The lead of a small outdoor servo leaves through the case floor. At that point it needs a water seal, bend protection and a hold against pulling; 100,000 servos are built a year, each with one lead.

Datum: centre of the slot on the outside of the floor, z into the case.

- Slot: 2.35 × 4.95 mm, through a floor 0.9 mm thick.
- Lead: three Ø1.2 mm PVC wires side by side at 1.27 mm pitch, joined by a 0.4 mm web. Their row follows the slot's long side.
- Inside, the nearest wall is 1.9 mm from the centre across the slot, toward -x.
- On that side stand two case screws, 2.3 mm across the slot and 4.6 mm along it from the centre, one toward each end. Their Ø2.2 mm heads stand 0.45 mm out of the floor. Inside, their posts are Ø4.1 mm, with a 0.25 mm round at the foot.
- Outside, up to 7 mm is free below the floor.
- Fit by hand from outside, without glue or tools.

Sealing on three round wires is hardest in the valleys between them, so TPE is moulded directly over the flat lead. This leaves no separate hole to fit and lets the boot take the pull. Both need a TPE grade made to bond to soft PVC: the lead runs straight through, and in an ordinary grade it could slip and leak.

The neck is 2.6 × 5.2 mm, 0.25 mm larger than the slot each way, so it is squeezed all round. Above the floor, a 3.6 × 6.2 mm barb catches about 0.6 mm on each side. It tapers at 30° to roughly 2.33 × 4.93 mm at its tip, which just enters the slot and lets a thumb push it through. The barb stays inside the 1.9 mm wall limit. Its rounded corners pass the screw posts by only 0.02 mm and press about 0.1 mm into the round at their foot, which the soft TPE takes up.

Outside, a 1 mm collar of 4.4 × 7.2 mm stops the boot against the floor. Its side toward -x is bowed and clears the screw heads by 0.3 mm. A slightly tapered sleeve continues to 4.9 mm below the case and spreads the lead's bend.

The model, in CadQuery:

```python
"""Cable boot."""

import cadquery as cq

EDGE_R = 0.3
EAR_BLEND = 0.2
FLOOR_T = 0.9
BOOT_L = 4.9
BOOT = (3.8, 6.5, 0.5)
BOOT_BOW = 0.8
BOOT_COLLAR, BOOT_COLLAR_H = (4.4, 7.2, 0.7), 1
BOOT_NECK, BOOT_BARB, BOOT_BARB_H = (2.6, 5.2, 0.9), (3.6, 6.2, 1.4), 1.1
BOOT_TOP = FLOOR_T + BOOT_BARB_H
WIRE_D = 1.2
WIRE_PITCH = 1.27
WEB_T = 0.4
WAYS = (1, 0, -1)  # white, red, black


def level(z):
    return cq.Workplane("XY", origin=(0, 0, z))


def rounded(size):
    return cq.Sketch().rect(size[0], size[1]).vertices().fillet(size[2]).reset()


def bowed(size):
    """A rounded rectangle whose side toward -x is an arc."""
    x, y, flank_end = size[0] / 2, size[1] / 2, BOOT_BOW - size[0] / 2
    return (
        cq.Sketch()
        .segment((flank_end, -y), (x, -y))
        .segment((x, -y), (x, y))
        .segment((x, y), (flank_end, y))
        .arc((flank_end, y), (-x, 0), (flank_end, -y))
        .assemble()
        .vertices()
        .fillet(size[2])
        .reset()
    )


def cable(length):
    """The flat cable: three wires and their web."""
    wires = level(-BOOT_L).rarray(1, WIRE_PITCH, 1, len(WAYS)).circle(WIRE_D / 2).extrude(length)
    web = level(-BOOT_L).rect(WEB_T, 2 * WIRE_PITCH).extrude(length)
    return wires.union(web)


# the sleeve narrows downward from the collar
sleeve = (
    cq.Workplane(cq.Plane(origin=(-0.1, 0, -BOOT_COLLAR_H), xDir=(1, 0, 0), normal=(0, 0, -1)))
    .placeSketch(bowed(BOOT))
    .extrude(BOOT_L - BOOT_COLLAR_H, taper=1)
    .faces("<Z")
    .edges()
    .fillet(EDGE_R)
)
collar = (
    cq.Workplane("XY", origin=(-0.1, 0, 0))
    .placeSketch(bowed(BOOT_COLLAR))
    .extrude(-BOOT_COLLAR_H)
    .faces("<Z")
    .edges()
    .fillet(EAR_BLEND)
)
neck = level(0).placeSketch(rounded(BOOT_NECK)).extrude(FLOOR_T)
barb = level(FLOOR_T).placeSketch(rounded(BOOT_BARB)).extrude(BOOT_BARB_H, taper=30)

result = sleeve.union(collar).union(neck).union(barb).cut(cable(BOOT_L + BOOT_TOP))
```
